On the shaft of a small brushless motor, this pinion starts a servo's gear train at 22,000 rpm and up to 13 mN m, in grease. The shaft's tip is 0.98 mm across with a flat 0.34 mm from the axis, and rises 1.35 mm from a 1.5 mm shoulder, which is the datum. The mating wheel has 31 teeth, module 0.3, 20 degrees, shift -0.5, and lies 0.3 to 1.3 mm above the shoulder at 5.85 mm centre distance. The ratio must be 31:8; 1,500 pinions a year.

Eight teeth at module 0.3 would be badly undercut, so they are shifted by +0.5, which matches the wheel's -0.5. That thins the tips, and the outside is cut back to 3.22 mm to leave them a land.

The pinion is 1.35 mm high, as long as the shaft's tip, and covers the whole face of the wheel. Its bore is 1 mm with a flat, which leaves 0.47 mm of steel under the tooth gaps. There is 0.01 mm a side for adhesive. Even without the flat, 13 mN m at 0.5 mm radius is 26 N on 4.2 mm², or 6 MPa in the bond. A press fit would strain that thin ring.

It is turned, broached and then hobbed on its own bore, so the teeth run true to the shaft. The steel is 16MnCr5, case-hardened like any gear that meets a hard wheel at this speed.

The model, in CadQuery:

```python
"""Motor pinion. Heights count from the underside of the servo's case; the shaft's shoulder lies at z = 16.95."""

from math import acos, cos, degrees, pi, radians, sin, sqrt, tan
import cadquery as cq


def polar(centre, radius, angle):
    return (centre[0] + radius * cos(radians(angle)), centre[1] + radius * sin(radians(angle)))


SMALL_LEAD_IN = 0.05
STAGES = {1: (0.3, 8, 31, 0.5), 2: (0.3, 9, 33, 0.45), 3: (0.3, 10, 41, 0.4), 4: (0.4, 11, 38, 0.4)}
PRESSURE_ANGLE = 20
PINION_THINNING = 0.008
TOPPING = {1: 0.04, 2: 0.02, 3: 0, 4: 0}  # gives the smallest pinions a tip land
PINION_D = {k: m * (small + 2 + 2 * shift) - 2 * TOPPING[k] for k, (m, small, _, shift) in STAGES.items()}
WHEEL_Z = {1: (17.25, 18.25), 2: (20.85, 22.05), 3: (18.45, 20.65), 4: (13.75, 18.25)}
END_PLAY = 0.05
DECK = 16.9
ROOF = 22.4
FLANGE_T = 0.2
ARBOR_HIGH = ROOF - FLANGE_T - END_PLAY
PINION_Z = {1: (DECK + END_PLAY, WHEEL_Z[1][1] + END_PLAY), 2: (WHEEL_Z[1][1], ARBOR_HIGH), 3: (WHEEL_Z[3][0], WHEEL_Z[2][0]), 4: (WHEEL_Z[4][0], WHEEL_Z[3][0])}
MOTOR_TIP_D = 1
MOTOR_FLAT = 0.35


def level(z):
    return cq.Workplane("XY", origin=(0, 0, z))


def turned(points):
    """The solid that a half section (radius, height) sweeps about z."""
    return cq.Workplane("XZ").polyline(points).close().revolve(360, (0, 0), (0, 1))


def tooth_outline(plane, module, teeth, shift, tip_d, thinning):
    """An involute spur gear with one tooth on +x."""
    pitch_r, tip_r, angle = module * teeth / 2, tip_d / 2, radians(PRESSURE_ANGLE)
    base_r, root_r = pitch_r * cos(angle), pitch_r - module * (1.25 - shift)
    thickness = module * (pi / 2 + 2 * shift * tan(angle)) - thinning

    def flank(r, side, tooth):
        roll = acos(min(1, base_r / r))
        half = thickness / (2 * pitch_r) + tan(angle) - angle - tan(roll) + roll
        return polar((0, 0), r, 360 * tooth / teeth + side * degrees(half))

    foot_r = max(base_r, root_r)
    radii = [foot_r + (tip_r - foot_r) * (k / 4) ** 1.5 for k in range(5)]
    outline = plane.moveTo(*flank(root_r, -1, 0))
    for k in range(teeth):
        up = [flank(r, -1, k) for r in radii]
        down = [flank(r, 1, k) for r in reversed(radii)]
        if foot_r > root_r:
            outline = outline.lineTo(*up[0])
        outline = (
            outline.threePointArc(up[1], up[2])
            .threePointArc(up[3], up[4])
            .threePointArc(polar((0, 0), tip_r, 360 * k / teeth), down[0])
            .threePointArc(down[1], down[2])
            .threePointArc(down[3], down[4])
        )
        if foot_r > root_r:
            outline = outline.lineTo(*flank(root_r, 1, k))
        outline = outline.threePointArc(
            polar((0, 0), root_r, 360 * (k + 0.5) / teeth), flank(root_r, -1, (k + 1) % teeth)
        )
    return outline.close()


def pinion_outline(plane, stage):
    module, teeth, _, shift = STAGES[stage]
    return tooth_outline(plane, module, teeth, shift, PINION_D[stage], PINION_THINNING)


def tip_outline(plane):
    """The motor pinion's bore with its flat."""
    radius = MOTOR_TIP_D / 2
    half = sqrt(radius**2 - MOTOR_FLAT**2)
    return plane.moveTo(MOTOR_FLAT, half).threePointArc((-radius, 0), (MOTOR_FLAT, -half)).close()


low, high = PINION_Z[1]
lead_in = MOTOR_TIP_D / 2 + SMALL_LEAD_IN

result = (
    pinion_outline(level(low), 1)
    .extrude(high - low)
    .cut(tip_outline(level(low)).extrude(high - low))
    .cut(turned([(0, low), (lead_in, low), (0, low + lead_in)]))
)
```
